This is the upright of a lift that carries a robot arm. Heights are from the vehicle's top, widths from the lift's middle.

- Front: two guide rails, 752 mm long and centred at 527 mm. Their flat feet lie 68 to 98 mm out on both sides, each with seven M5 screws at 77 mm out, pitch 105. One rail is the datum; the other is set by the carriage.
- Front: two end plates, 220 mm wide, with M6 threads in their edges at ±45 and ±85 mm, heights 142 and 912.
- Back: a 3 mm sheet beam with M8 screws from outside at ±30 and ±90 mm, heights 22 and 115. Its foot turns in under the column, 3 mm thick with a 3 mm inner radius.
- Front, right edge: two limit sensors at heights 193 and 871, each with two M3 screws 16 mm apart, 102.5 mm out. Their 3 mm leads run down to the base.

The arm bends the column with 170 N m, and about twice that in an emergency stop. Keep it under 20 kg. The top is at 921 mm.

Stiffness against the arm's moment decides the thickness, and the mass limit decides the material. A 6061 plate of 220 x 30 mm weighs 16 kg. At 340 N m it sees 340,000 / 33,000 = 10 N/mm², and little more across the holes, so strength isn't the question.

The plate is sawn, then faced and machined on the router. Both rail seats are cut 1 mm deep in one set-up, so they are parallel. The datum seat has 0.1 mm of play round the 30 mm foot. The other has 1 mm, so that its rail can follow the carriage.

Rails, sensors and beam get threads. The end plates get 6.6 mm through holes, because their own edges are tapped. The plate starts at 7 mm, just above the bend of the beam's foot. A groove 3.2 mm wide and 6.5 mm deep takes both sensor leads, one behind the other, and runs out at the bottom.

The part in CadQuery (millimetres):

```python
"""Column."""

import cadquery as cq

PITCH = {2: 0.4, 3: 0.5, 4: 0.7, 5: 0.8, 6: 1, 8: 1.25}
CLEAR = {2: 2.4, 3: 3.4, 4: 4.5, 5: 5.5, 6: 6.6, 8: 8.5}
BEAM_H = 130
DECK_T = 3.04
DECK = BEAM_H + DECK_T
COLUMN_X, COLUMN_T, COLUMN_W, COLUMN_FOOT, COLUMN_TOP = 88, 30, 220, 7, 921
COLUMN_BOLTS = [(y, z) for y in (-90, -30, 30, 90) for z in (22, 115)]
END_T = 18
LIFT_MID = (DECK + COLUMN_TOP) / 2
RAIL_Y = 95
RAIL_PITCH = 105
RAIL_SCREWS = 7
RAIL_SCREW_Y = 18
RAIL_SEAT, RAIL_WEB, RAIL_TOE, RAIL_PLAY = 1, 6, 27, (0.1, 1)  # the first rail's seat is the datum; the second rail is set by the carriage
BLOCK_L = 45
BLOCK_W = 38
BUFFER_H = 10
BUFFER_POST = 20
END_ROOM = END_T + BUFFER_POST + BUFFER_H
FLAG_L = 55
FLAG_GAP = 2
LIMIT_LEAD = 12  # a flag reaches the middle of its sensor's face this far ahead of the buffers; from 300 mm/s the lift stops in 8
LIMIT_REACH = (COLUMN_TOP - DECK + FLAG_L - BLOCK_L) / 2 - END_ROOM - LIMIT_LEAD
SENSOR_SIZE = (19, 12, 36)
SENSING_H = 1
SENSING_Z = -5
SENSOR_Y = FLAG_GAP + SENSING_H + (SENSOR_SIZE[1] - BLOCK_W) / 2 - RAIL_Y
SENSOR_ZS = [LIFT_MID + side * LIMIT_REACH - SENSING_Z for side in (-1, 1)]
GROOVE_Y, GROOVE_W, GROOVE_DEEP = -107, 3.2, 6.5  # for their leads


def both(width):
    return -width / 2, width / 2


def across(x):
    """A workplane across X, with Y and Z as its axes."""
    return cq.Workplane("YZ", origin=(x, 0, 0))


def tapped(x, spots, m, depth, way=1):
    """Tapped holes from the face at x, along +X or (way = -1) along -X."""
    drill = round(m - PITCH[m] + 0.001, 1)
    drilled = depth + 3 * PITCH[m]
    threads = across(x).pushPoints(spots).circle(m / 2).extrude(way * depth)
    return threads.union(across(x).pushPoints(spots).circle(drill / 2).extrude(way * drilled))


def rail_spots():
    return [(side * (RAIL_Y - RAIL_SCREW_Y), LIFT_MID + (k - (RAIL_SCREWS - 1) / 2) * RAIL_PITCH)
            for side in (-1, 1) for k in range(RAIL_SCREWS)]


def limit_sensor_spots():
    return [(SENSOR_Y + 2.5, z + dz) for z in SENSOR_ZS for dz in both(16)]


def end_plate_spots():
    return [(y, z) for z in (DECK + END_T / 2, COLUMN_TOP - END_T / 2) for y in (-85, -45, 45, 85)]


def rail_seats():
    """From and to, in Y."""
    return [sorted((side * (RAIL_Y + (RAIL_WEB + play) / 2), side * (RAIL_Y - RAIL_TOE - play / 2))) for side, play in zip((-1, 1), RAIL_PLAY)]


height = COLUMN_TOP - COLUMN_FOOT
column = cq.Workplane("XY").box(COLUMN_T, COLUMN_W, height, centered=False).translate((COLUMN_X, -COLUMN_W / 2, COLUMN_FOOT))

for start, end in rail_seats():
    seat = cq.Workplane("XY").box(RAIL_SEAT, end - start, height, centered=False)
    column = column.cut(seat.translate((COLUMN_X, start, COLUMN_FOOT)))

groove = (
    across(COLUMN_X)
    .center(GROOVE_Y, SENSOR_ZS[1] / 2)
    .slot2D(SENSOR_ZS[1], GROOVE_W, 90)
    .extrude(GROOVE_DEEP)
)
end_plate_holes = across(COLUMN_X).pushPoints(end_plate_spots()).circle(CLEAR[6] / 2).extrude(COLUMN_T)

result = (
    column
    .cut(groove)
    .cut(tapped(COLUMN_X + RAIL_SEAT, rail_spots(), 5, 13))
    .cut(tapped(COLUMN_X, limit_sensor_spots(), 3, 9))
    .cut(end_plate_holes)
    .cut(tapped(COLUMN_X + COLUMN_T, COLUMN_BOLTS, 8, 18, way=-1))
)
```
